- Job: turns a rubber track round at the rear of a tracked carrier, and takes its tension.
- Datum: the wheel's axis and middle plane.
- Track: its inner face wraps the wheel at radius 94 mm. Guide lugs, 18 mm deep, begin 11 mm to each side of the middle plane.
- Bearings: two, 20 x 47 x 14 mm, with a 72 mm sleeve between their inner rings. Their outer faces lie 50 mm from the middle plane. The inner rings reach 28.6 mm in diameter.
- The axle's nuts clamp sleeve and inner rings with 47 kN; none of this may pass through the balls.
- Load: 7.6 kN radial, when 3.8 kN of track pull goes round the wheel.
- Mud, stones and water; no lubrication in service.
- 400 a year.

The lugs leave 22 mm between them, so the wheel gets one narrow rim, 20 mm wide, with 1 mm to spare on each side. The hub must be 100 mm long for the bearings. Turning that shape from solid would waste most of a 188 mm blank, so it is sand cast in iron, lying flat round a core.

A 10 mm web joins rim and hub. At the hub it carries about 7,600 / (10 x 69) = 11 MPa. The hub tapers by 3° a side to leave the sand, and fillets of 3 to 6 mm ease the changes of section.

Rim, hub faces and bearing seats are turned. The seats are 46.98 mm, a press fit for the outer rings, and 14.1 mm deep. Their shoulders thus stand 71.8 mm apart, less than the 72 mm sleeve, so the clamp load stays in sleeve and inner rings. The 40 mm bore clears those rings.

CAD program (build123d, mm):

```python
"""Idler."""

import math
from functools import cache
from build123d import *

IDLER_D = 188
WHEEL_W = 100
WHEEL_BORE = 40
CAST_DRAFT = 3
IDLER_RIM, IDLER_WEB, IDLER_HUB = (20, 10), 10, 64  # the rim, wide and deep, runs between the guide lugs
SEAT_D, SEAT_DEEP = 46.98, 14.1  # N7; deeper than the bearing, so the axle's nuts put no load through the balls


def tan(degrees):
    return math.tan(math.radians(degrees))


def turned(points):
    """A solid of revolution about z, from the corners (diameter, z) of its section; a third value rounds the corner."""
    with BuildPart() as part:
        with BuildSketch(Plane.XZ) as section:
            Polygon(*[(d / 2, z) for d, z, *_ in points], align=None)
            for d, z, r in (p for p in points if len(p) > 2):
                fillet(section.vertices().sort_by_distance((d / 2, z))[0], r)
        revolve(axis=Axis.Z)
    return part.part


def both_sides(half):
    """A section from its half at positive z."""
    return half + [(d, -z, *r) for d, z, *r in half[::-1] if z]


def wheel(outside, hole):
    """A wheel from one half of its outside (diameter, z), with a 6204 seat in each face; the seat's shoulder clears the inner ring."""
    face, shoulder = WHEEL_W / 2, WHEEL_W / 2 - SEAT_DEEP
    half = [*outside, (SEAT_D + 1.6, face), (SEAT_D, face - 0.8), (SEAT_D, shoulder), (WHEEL_BORE, shoulder)]
    half += [(WHEEL_BORE, shoulder - 1), (hole, shoulder - 1)] * (hole < WHEEL_BORE)
    return turned(both_sides(half))


IDLER_SECTION = [(IDLER_D, IDLER_RIM[0] / 2 - 2), (IDLER_D - 4, IDLER_RIM[0] / 2), (IDLER_D - 2 * IDLER_RIM[1], IDLER_RIM[0] / 2, 3),
                 (IDLER_D - 2 * IDLER_RIM[1] - 10, IDLER_WEB / 2, 5), (IDLER_HUB + (WHEEL_W - IDLER_WEB) * tan(CAST_DRAFT), IDLER_WEB / 2, 6), (IDLER_HUB, WHEEL_W / 2)]


@cache
def make_idler():
    return wheel(IDLER_SECTION, WHEEL_BORE)


result = make_idler()
```
